- Fixed ring that closes a game robot's round body under its turning arm. Heights are from the table; radii and angles are about the arm's axis.
- Housing below: rim radius 55.5 at height 66, with a lip of radius 54.3, 1.6 high.
- Three posts with M3 threads: height 84.5, radius 45.5, at -30°, 75° and 195°.
- Arm above: underside at 90, hollow, with an inside radius of 51.8 there and 50.7 at height 99. Two ribs hang from it to 91, at radius 47 to 53. Stop them at 33° and 57°, against 1.3 N m.
- Three cables, 1.6 to 2.2 thick, rise near 59° at radius 39.5. They follow an eye in the arm, at radius 30, from -45° to 135°.
- Keep clear of: a pulley of radius 21.8; a belt drive from 155° to 265° inside radius 40; a circuit board up to 87, out to radius 33; a motor 35 square, up to 87, centred at 120° and radius 29.5; the arm's beam above 101.
- A slotted-in board at -56°, radius 46, top edge at 66, must not rise.
- 30,000 a year.

One ABS moulding can close the body, stop the arm and guide its cables, so I put all three into it. The wall is about 2.2 mm thick, and a rebate of radius 54.4 drops over the housing's lip.

The stop is an upright lug between radius 47.8 and 51, 24° wide at its root and up to height 99, so it overlaps the arm's ribs by 8 mm. At that radius 1.3 N m is only 26 N.

The cables lie in a gutter from radius 22.8 to 42.2, which runs from -88° to 150° and leaves the belt's side open. They enter through a window and lie in a 2.3 mm groove. The groove alone grips none of them, since the thickest is 2.2 mm, and the loop could creep back through the window. They lie there one above another, where glue from above would not reach the lowest, so each is laid on its own bead of hot-melt glue over the groove's whole length of 10 mm, before the arm goes on and covers the gutter. From there they roll in a loop between the two walls as the arm swings. The gutter's floor starts at 87.5, just over the circuit board and the motor.

Three lugs reach in to the posts. Their recesses sink the screw heads below the arm. A rib ends 0.1 mm above the slotted board and keeps it down.

The model, in CadQuery:

```python
"""Lower band."""

import math
import cadquery as cq

WALL = 2.2
COVER = 1.8  # under the screws' heads
DRAFT = 1
GAP = 0.2  # between mouldings
BOSS_D = 5.8
CLEAR = 3.4
RECESS_D = 6.6  # takes the head of an M3 or ST2.9 screw
BOWL_R, BOWL_TOP_Z = 55.5, 66
BAND_TOP_R, BAND_TOP_Z = 53.7, 89.5
LIP, LIP_H = 0.9, 1.6
POWER_KEY_ANGLE = -56
POWER_KEY_Z = 59.5
POWER_KEY_BACK_R = 51
POWER_BOARD = (-10, 13, 13)  # x from and to, and height, about the switch
STOP_ANGLE = 45
STOP_SPAN = 24
STOP_R = (47.8, 51)
STOP_TOP_Z = 99
GUTTER_R, GUTTER_ANGLES, GUTTER_TOP_Z, GUTTER_WALL = (22.8, 42.2), (-88, 150), 99, 1.5  # the arm's cables roll in it, clear of the belt
GUTTER_WINDOW, GUTTER_GRIP, GRIP_W = (45, 65), (26, 41), 2.3  # from and to what angle they come in, and lie in a groove of that width
FRAME_TURN = -60
POST_R = 45.5
POST_ANGLES = (30, 135, 255)
POST_TOP_Z = 84.5
SWITCH = (4.5, 2.2, 2.5, 3.8)  # tactile switch: side, body height, button, height over all


def polar(radius, angle):
    return radius * math.cos(math.radians(angle)), radius * math.sin(math.radians(angle))


def slope(angle):
    return math.tan(math.radians(angle))


def sector(inner, outer, start, end, radius, z, grow=0):
    """A part of a ring at height z, from one angle to the other, with corners of that radius, grown all round."""
    r_in, r_out = inner + radius, outer - radius  # where the corners' centres lie
    a_in = math.degrees(math.asin(radius / r_in))
    a_out = math.degrees(math.asin(radius / r_out))
    middle = (start + end) / 2

    def corner(r, angle, direction):
        x, y = polar(r, angle)
        dx, dy = polar(radius + grow, direction)
        return x + dx, y + dy

    return (
        cq.Workplane("XY", origin=(0, 0, z))
        .moveTo(*corner(r_out, start + a_out, start - 90))
        .threePointArc(corner(r_out, start + a_out, start - 45 + a_out / 2), polar(outer + grow, start + a_out))
        .threePointArc(polar(outer + grow, middle), polar(outer + grow, end - a_out))
        .threePointArc(corner(r_out, end - a_out, end + 45 - a_out / 2), corner(r_out, end - a_out, end + 90))
        .lineTo(*corner(r_in, end - a_in, end + 90))
        .threePointArc(corner(r_in, end - a_in, end + 135 - a_in / 2), polar(inner - grow, end - a_in))
        .threePointArc(polar(inner - grow, middle), polar(inner - grow, start + a_in))
        .threePointArc(corner(r_in, start + a_in, start + 225 + a_in / 2), corner(r_in, start + a_in, start + 270))
        .close()
    )


def drafted_sector(shape, z0, z1, angle=DRAFT):
    """The sector at z0, drawn up to z1, and narrowing on the way by the draft angle."""
    bottom = sector(*shape, z0).val()
    top = sector(*shape, z1, -(z1 - z0) * slope(angle)).val()
    return cq.Workplane(obj=cq.Solid.makeLoft([bottom, top], True))


def stadium(length, width, x, z):
    return cq.Workplane("XY", origin=(x, 0, z)).slot2D(length, width)


def turned(points):
    """A body of revolution about z through corners (r, z), or (r, z, radius) where they are rounded."""
    sketch = cq.Sketch().polygon([p[:2] for p in points + points[:1]])
    for x, y, *radius in points:
        if radius:
            sketch = sketch.reset().vertices(cq.selectors.NearestToPointSelector((x, y, 0))).fillet(radius[0]).reset()
    return cq.Workplane("XZ").placeSketch(sketch).revolve(360, (0, 0, 0), (0, 1, 0))


def about_z(body, angle):
    return body.rotate((0, 0, 0), (0, 0, 1), angle)


BAND_SCREWS = [polar(POST_R, angle + FRAME_TURN) for angle in POST_ANGLES]
BAND_SEAT_Z = POST_TOP_Z + COVER
POWER_BOARD_R = POWER_KEY_BACK_R - SWITCH[3]


def band_recess():
    """For a screw's head, in a lug of the lower band that points along +x."""
    return stadium(RECESS_D + 2, RECESS_D, POST_R + 1, BAND_SEAT_Z).extrude(BAND_TOP_Z - BAND_SEAT_Z, taper=-DRAFT)


def band_body(inset=0):
    return turned([(0, BOWL_TOP_Z), (BOWL_R - inset, BOWL_TOP_Z), (BAND_TOP_R - inset, BAND_TOP_Z), (0, BAND_TOP_Z)])


def cable_gutter():
    """The arm's cables come up through its window, are glued into its groove one by one, and roll along the gutter in a loop as the shoulder turns."""
    (inner, outer), (start, end), shelf = GUTTER_R, GUTTER_ANGLES, BAND_TOP_Z - 2
    wall, ends = outer - GUTTER_WALL, math.degrees(GUTTER_WALL / inner)
    return (
        drafted_sector((inner, outer, start, end, 2), BAND_TOP_Z, GUTTER_TOP_Z)
        .cut(drafted_sector((inner + GUTTER_WALL, wall, start + ends, end - ends, 1), BAND_TOP_Z, GUTTER_TOP_Z, -DRAFT))
        .union(drafted_sector((wall - GRIP_W - GUTTER_WALL, wall - GRIP_W, *GUTTER_GRIP, 0.5), BAND_TOP_Z, GUTTER_TOP_Z - 3))
        .union(sector(inner, BAND_TOP_R - WALL / 2, start, end, 2, shelf).extrude(BAND_TOP_Z - shelf))
        .cut(sector(wall - 10, wall - 0.1, *GUTTER_WINDOW, 1.5, shelf).extrude(BAND_TOP_Z - shelf))
    )


flange, rebate = BAND_TOP_Z - 2, BOWL_R - WALL + LIP + GAP
inner, outer = STOP_R

# the shoulder's stop
wedge = [polar(radius, side * STOP_SPAN / 2) for radius, side in ((inner - 3, 1), (inner - 3, -1), (outer + 3, -1), (outer + 3, 1))]
stop = turned(
    [(inner, flange), (outer, flange), (outer, BAND_TOP_Z), (outer - 1.2, STOP_TOP_Z), (inner + 0.2, STOP_TOP_Z), (inner, BAND_TOP_Z)]
).intersect(
    cq.Workplane("XY", origin=(0, 0, flange)).polyline(wedge).close().extrude(STOP_TOP_Z - flange, taper=DRAFT / 2)
)

# screw lugs and a rib over the power key's board
rib_start, rib_tip_z = POWER_BOARD_R - 2.5, POWER_KEY_Z + POWER_BOARD[2] / 2 + 0.1
rib = (
    cq.Workplane("XY", origin=((rib_start + BOWL_R) / 2, 0, BAND_TOP_Z))
    .rect(BOWL_R - rib_start, 1.6)
    .extrude(rib_tip_z - BAND_TOP_Z, taper=DRAFT / 2)
)
lug = stadium(BOSS_D + 16, RECESS_D + 3.2, POST_R + 6, BAND_TOP_Z).extrude(POST_TOP_Z - BAND_TOP_Z, taper=DRAFT)
inside = about_z(rib, POWER_KEY_ANGLE)
for angle in POST_ANGLES:
    inside = inside.union(about_z(lug, angle + FRAME_TURN))
inside = inside.intersect(band_body(WALL / 2))

band = (
    turned([(rebate, BOWL_TOP_Z), (BOWL_R, BOWL_TOP_Z), (BOWL_R - LIP_H * slope(DRAFT), BOWL_TOP_Z + LIP_H, 20), (BAND_TOP_R, BAND_TOP_Z, 0.6), (BAND_TOP_R - 3.2, BAND_TOP_Z),
            (BAND_TOP_R - 3.2, flange), (BAND_TOP_R - WALL + 0.15, flange), (BOWL_R - WALL - 0.15, BOWL_TOP_Z + LIP_H + GAP), (rebate, BOWL_TOP_Z + LIP_H + GAP)])
    .union(inside)
    .cut(turned([(BOWL_R - WALL - 0.15, BOWL_TOP_Z - 1), (rebate, BOWL_TOP_Z - 1), (rebate, BOWL_TOP_Z + LIP_H + GAP), (BOWL_R - WALL - 0.15, BOWL_TOP_Z + LIP_H + GAP)]))
    .union(about_z(stop, STOP_ANGLE))
    .union(cable_gutter())
)
for angle in POST_ANGLES:
    band = band.cut(about_z(band_recess(), angle + FRAME_TURN))
band = band.cut(
    cq.Workplane("XY", origin=(0, 0, POST_TOP_Z)).pushPoints(BAND_SCREWS).circle(CLEAR / 2).extrude(BAND_SEAT_Z - POST_TOP_Z)
)

result = band
```
